A tool drawer in a machine cabinet runs on two ball slides, and this part hangs the right-hand slide from the frame. Measured from the cabinet's front and from the level underside of two cross rails, the rails cover 1.5 to 51.5 and 175 to 225 back; the slide's upright back face has M4 threads at 48, 268 and 488 back, 130 below the rails, and the slide is 35 high. Drawer and tools weigh 16 kg, shared by two sides, with their centre 140 in front of the cabinet when pulled out; 120 are needed a year.

The slide needs a flat upright face well below the rails, and the rails offer only their undersides. One bend gives both: a 150 deep web and a 25 wide flange that is welded under the two rails. It is 2 mm DC01, laser-cut and bent, welded in bare, and powder coated with the frame afterwards.

The open drawer puts 78 N on this side, 166 ahead of the front rail's middle, so 13 N m. The web's section modulus is 2 x 150² / 6 = 7,500 mm³, which gives under 2 MPa. Its depth comes from the drop to the slide, not from strength.

The web runs from 8 to 510 behind the front, 22 past the last screw. Three 4.5 mm holes take the M4 screws, 20 above the lower edge, so the full height of the slide lies on metal.

The model, in CadQuery:

```python
"""Right hanger."""

import cadquery as cq

THICK = 2
CLEARANCE = {3: 3.4, 4: 4.5, 5: 5.5, 6: 6.6, 8: 9}  # ISO 273 medium
SKIRT_Z = 80
TUBE = 50
FOOT_PLATE = (60, 160, 16)
FRAME_Z = (SKIRT_Z + FOOT_PLATE[2], 588)
DRAWER_Z = 408
SLIDE_Y, SLIDE_HOLES = 8, (40, 260, 480)
HANGER_Y, HANGER_LOW = (8, 510), 388

top = FRAME_Z[1] - TUBE
low = HANGER_LOW - top

hanger = (
    cq.Workplane("XZ", origin=(0, HANGER_Y[1], 0))
    .polyline([(THICK, low), (THICK, 0), (-23, 0), (-23, -THICK), (0, -THICK), (0, low)])
    .close()
    .extrude(HANGER_Y[1] - HANGER_Y[0])
)

bend_y = sum(HANGER_Y) / 2
hanger = (
    hanger
    .edges("|Y").edges(cq.selectors.NearestToPointSelector((THICK, bend_y, 0))).fillet(2 * THICK)
    .edges("|Y").edges(cq.selectors.NearestToPointSelector((0, bend_y, -THICK))).fillet(THICK)
)

slide_holes = (
    cq.Workplane("YZ")
    .pushPoints([(SLIDE_Y + y, DRAWER_Z - top) for y in SLIDE_HOLES])
    .circle(CLEARANCE[4] / 2)
    .extrude(THICK)
)

result = hanger.cut(slide_holes)
```
